A ball screw tilts a robot gripper. This block holds the screw's bearings and swings between two side plates. Origin: where the swing axis x crosses the screw; s runs to the rear along the screw, t up.

- Two bearings, 52 mm outside and 15 mm wide, from s = -32 to -2. A cap with six M6 on a 70 mm circle holds them from the front.
- The screw pulls forward with up to 20 kN, through the cap.
- Swing pins: 20 mm, tips at x = ±54.75, in bushes 26 mm outside and 17 mm long with 3 mm collars. Room over the collars, between the pins' shoulders: 158.5 mm.
- A 12 mm motor plate lies on the rear face at s = 25 and must shift 1.5 mm either way along t to tension the belt.
- Two M5 tension screws come from above at x = ±50, s = 17.5, through lugs whose undersides are at t = 63.
- The robot carries it; 12 a year.

Both bearings have to share one axis, square to the swing axis. I mill the block from one piece of 6061 and bore a single 52 mm seat, 33 mm deep, with a shoulder behind it. A 44 mm hole continues to the rear.

The 20 kN leave through the cap, 3.3 kN a screw, so its M6 threads are 13 mm deep. Each swing pin takes 10 kN, which is 23 MPa on a 26 x 17 mm bush seat. The side bores are 22 mm deep and clear the pin tips by 0.75 mm.

The block is 152 mm wide, or 158 mm over the collars. Six 11 mm holes take M8 bolts to the motor plate and give it the 1.5 mm of shift. The top face at t = 61 stays 2 mm under the lugs. Seven pockets, 24 mm wide and 38 mm deep, take out about 0.3 kg between the bores.

The model, in build123d:

```python
"""Bearing block."""

from math import cos, radians, sin
from build123d import *

LEAD_IN = 0.5
COARSE = {3: 0.5, 4: 0.7, 5: 0.8, 6: 1, 8: 1.25, 10: 1.5, 16: 2}
CAP_TAP = 13
RACK_TAP = 12
BUSH_D = 26
BLOCK_HALF, BLOCK_S, BLOCK_T = 76, (-35, 25), (-39, 61)
BLOCK_BOLTS = [(side * 64, t) for t in (51, 22, -24) for side in (1, -1)]
BLOCK_BOLT_HOLE = 11  # the motor plate shifts 1.5 either way to tension the belt
BLOCK_POCKETS, POCKET_D, POCKET_DEEP = [(x, 45) for x in (-26, 0, 26)] + [(x, t) for x in (-40, 40) for t in (-22, 22)], 24, 38  # from the rear
TENSION_LUG = (34, 15, 10)
TENSION_AT = 59
TENSION_SCREW = 9
BEARING_OD = 52
BEARING_WIDE = 15
BEARING_S = -32
BLOCK_BORE = 44
TRUNNION_SEAT = 22
CAP_CIRCLE = 70


def toward(point, angle, length):
    return point[0] + length * cos(radians(angle)), point[1] + length * sin(radians(angle))


TENSION_S = BLOCK_S[1] - TENSION_LUG[1] / 2
CAP_SCREWS = [toward((0, 0), angle, CAP_CIRCLE / 2) for angle in range(0, 360, 60)]
UP = (0, 0, 1)
RIGHT = (1, 0, 0)
LEFT = (-1, 0, 0)
BACK = (0, 1, 0)
FRONT = (0, -1, 0)
ON, UNDER = (Align.CENTER, Align.CENTER, Align.MIN), (Align.CENTER, Align.CENTER, Align.MAX)
CUT = Mode.SUBTRACT


def at(point, up=UP, along=None):
    """A place whose z points along up."""
    return Location(Plane(origin=point, z_dir=up, x_dir=along))


def drill(points, d, deep, up=UP, tip=False):
    """Holes in the piece being built, from points on a face that looks along up."""
    with Locations(*[at(p, up) for p in points]):
        Cylinder(d / 2, deep, align=UNDER, mode=CUT)
        if tip:
            with Locations((0, 0, -deep)):
                Cone(0, d / 2, 0.3 * d, align=UNDER, mode=CUT)


def seat(points, d, deep, up=UP, through=True):
    """Reamed or bored holes, with a lead-in at each mouth."""
    drill(points, d, deep, up)
    with Locations(*[at(p, up) for p in points]):
        Cone(d / 2, d / 2 + LEAD_IN, LEAD_IN, align=UNDER, mode=CUT)
        if through:
            with Locations((0, 0, -deep)):
                Cone(d / 2 + LEAD_IN, d / 2, LEAD_IN, align=ON, mode=CUT)


def tap(points, d, deep, up=UP, pitch=None):
    """Blind threads, drilled three pitches deeper."""
    pitch = pitch or COARSE[d]
    drill(points, d - pitch, deep + 3 * pitch, up, tip=True)
    drill(points, d, deep, up)


(s0, s1), (t0, t1) = BLOCK_S, BLOCK_T
with BuildPart() as part:
    with Locations((0, (s0 + s1) / 2, t0)):
        Box(2 * BLOCK_HALF, s1 - s0, t1 - t0, align=ON)
    seat([(0, s0, 0)], BEARING_OD, BEARING_S + 2 * BEARING_WIDE - s0, FRONT, through=False)
    drill([(0, s0, 0)], BLOCK_BORE, s1 - s0, FRONT)
    drill([(x, s0, t) for x, t in BLOCK_BOLTS], BLOCK_BOLT_HOLE, s1 - s0, FRONT)
    tap([(x, s0, t) for x, t in CAP_SCREWS], 6, CAP_TAP, FRONT)
    drill([(x, s1, t) for x, t in BLOCK_POCKETS], POCKET_D, POCKET_DEEP, BACK)
    tap([(side * (TENSION_AT - TENSION_SCREW), TENSION_S, t1) for side in (1, -1)], 5, RACK_TAP)
    for way in (RIGHT, LEFT):
        seat([(way[0] * BLOCK_HALF, 0, 0)], BUSH_D, TRUNNION_SEAT, way, through=False)

result = part.part
```
